About 75 g of stabilised camera hangs from this part, which in turn rests on four soft silicone dampers on a drone's roof. Measured from the vertical motor axis in the middle, the hanging weight has its centre about 12 mm toward the nose, the dampers stand at (±12.5, ±12.5) mm, and each has a 3.6 mm neck that grips a thickness of 2 mm; the motor below has an 18 mm face with a 7 mm pilot, 0.8 mm high, M2 threads at (±6.4, 0), and a 5 mm bore through which the camera's wires come up. A full-thrust climb loads it with 3.3 times the hanging weight, air is at -10 to 40 °C, and 500,000 are needed a year.

Only the dampers should give here, so the plate must be stiff for its weight. It is moulded in PPS-GF40, flat and 2 mm thick, as the damper necks require.

The shape follows the load paths: a 20 mm disc over the motor and four arms 8 mm wide out to the dampers. A full square would add mass between the arms and carry nothing.

In a hard climb the 75 g pull with 2.4 N. Their centre lies almost level with the front dampers, so the two front arms carry nearly all of it, 1.2 N each. At 7.7 mm from the disc's edge that makes 9.2 N mm on a section of 5.3 mm³, under 2 MPa. The weakest section runs across the disc through the motor's three holes, which leave 8 mm of its 20 mm: there 2.4 N at 12.5 mm make 30 N mm, again on 5.3 mm³, or about 6 MPa. PPS-GF40 breaks at well over 100 MPa.

The middle hole is 7.2 mm, so it centres the motor's pilot and passes the wires. Two 2.4 mm holes take the motor's screws, and the dampers snap into 3.6 mm holes.

CAD program (CadQuery, mm):

```python
"""Damper plate. The motor's axis stands at x = 0, y = -55; the plate's underside, where the motor lies, is at z = 88.5."""

import math
import cadquery as cq

SIDES = (1, -1)  # the nose points to -y, so +x is the aircraft's left
PLAY = 0.2
SCREW_HOLE = 2.4
YAW_Y = -55
SERVO_D = 18
SERVO_H = 7.5
SERVO_PILOT = 7
SERVO_HOLES = 6.4
BRACKET_T = 2
YAW_LOW = 81
PLATE_Z = YAW_LOW + SERVO_H
DAMPERS = [(s * 12.5, YAW_Y + t * 12.5) for t in SIDES for s in SIDES]
DAMPER_NECK = 3.6

SERVO_SCREWS = [(s * SERVO_HOLES, 0) for s in SIDES]


def servo_holes():
    """The holes in a bracket on which a gimbal motor's face lies."""
    return (
        cq.Workplane("XY", origin=(0, YAW_Y, PLATE_Z))
        .circle((SERVO_PILOT + PLAY) / 2)
        .pushPoints(SERVO_SCREWS)
        .circle(SCREW_HOLE / 2)
        .extrude(BRACKET_T + 1)
    )


def make_damper_plate():
    base = cq.Workplane("XY", origin=(0, YAW_Y, PLATE_Z))
    plate = base.circle(SERVO_D / 2 + 1).extrude(BRACKET_T)
    for turn in (45, -45):
        arm = base.slot2D(2 * math.sqrt(2) * DAMPERS[0][0] + 8, 8, turn).extrude(BRACKET_T)
        plate = plate.union(arm)
    damper_holes = (
        cq.Workplane("XY", origin=(0, 0, PLATE_Z))
        .pushPoints(DAMPERS)
        .circle(DAMPER_NECK / 2)
        .extrude(BRACKET_T + 1)
    )
    return plate.cut(damper_holes).cut(servo_holes())


result = make_damper_plate()
```
